One of three latching cradles on a drone's deck stands on bare plastic skin, while the other two stand on strips 3 mm higher; this part, two a year, brings it level. With the cradle's centre as datum, x across and y towards the deck's rear edge, the cradle's base is 86 × 100 mm and its M3 bolts pass down into the deck at (±17, ±44), (13, 8) and (-13, -10) mm; a servo case 12.2 mm wide and 22.8 mm long hangs through at (-13.8, 14.5), with M2 nuts under the base 13.9 mm before and behind that point. The bolts take an upward tug of 100 N, and the deck leaves room for 85 mm to each side, 165 mm in front and 85 mm behind.

The height is given, so 3 mm plywood is the plain answer: it is light and doesn't creep under the bolts as a soft pad would. It is laser-cut, painted and glued to the skin.

The tug passes through the bolts into the deck, so the pad is only squeezed and its glue is not pulled. Six 3.4 mm holes follow the bolt pattern.

The servo's opening is 16 × 36 mm, longer than the case needs, because the two nuts under the cradle must also drop into it; their outer corners come about 16 mm from its centre, inside the 18 mm half length.

The outline is 150 × 176 mm with 2 mm corners, set 29 mm forward of the cradle's centre. It reaches at least 9 mm past the base on every side.

The model, in FreeCAD:

```python
"""Rear pad."""

import math
import FreeCAD as App
import Part
from FreeCAD import Vector

CORNERS = ((-1, -1), (1, -1), (1, 1), (-1, 1))


def corners(x, y, about_y=0):
    return [(sx * x, about_y + sy * y) for sx, sy in CORNERS]


M3_CLEAR = 3.4
RIM_T = 3
REAR_PAD, REAR_PAD_Y = (150, 176), -29
CRADLE_BOLTS = corners(17, 44) + [(13, 8), (-13, -10)]  # the last two take the pin's pull straight into the deck
LUG_T = 5
LUG_PLAY = 0.8
GUIDE_L = 8
SPOOL_L = 11
SPOOL_GROOVE_AT = 7.5
CRANK_R, CRANK_NEAREST, LATCH_SWING = 10, 3.8, 60
PIN_TRAVEL = 2 * CRANK_R * math.sin(math.radians(LATCH_SWING / 2))
LUG_ROOM = LUG_T / 2 + LUG_PLAY
SPOOL_Y = LUG_ROOM + GUIDE_L
SPOOL_BACK = SPOOL_Y + SPOOL_L
SERVO_X, SERVO_Y = -CRANK_R - CRANK_NEAREST, SPOOL_BACK - SPOOL_GROOVE_AT + PIN_TRAVEL / 2
SERVO_L = 22.8
SERVO_AXIS = 6.1
SERVO_MID = SERVO_AXIS - SERVO_L / 2
SERVO_WINDOW = (16, 36)


def rounded_plate(x, y, length, width, radius):
    """A plate centred on (x, y), with its upright edges rounded"""
    plate = Part.makeBox(length, width, RIM_T, Vector(x - length / 2, y - width / 2, 0))
    upright = [e for e in plate.Edges if e.BoundBox.ZLength > RIM_T / 2]
    return plate.makeFillet(radius, upright)


def latch_openings():
    """What a latch needs in each layer of the deck"""
    openings = [Part.makeCylinder(M3_CLEAR / 2, RIM_T, Vector(x, y, 0)) for x, y in CRADLE_BOLTS]
    openings.append(rounded_plate(SERVO_X, SERVO_Y + SERVO_MID, *SERVO_WINDOW, 2))
    return openings


pad = rounded_plate(0, REAR_PAD_Y, *REAR_PAD, 2)
pad = pad.cut(latch_openings())

result = pad
Part.show(result)
```
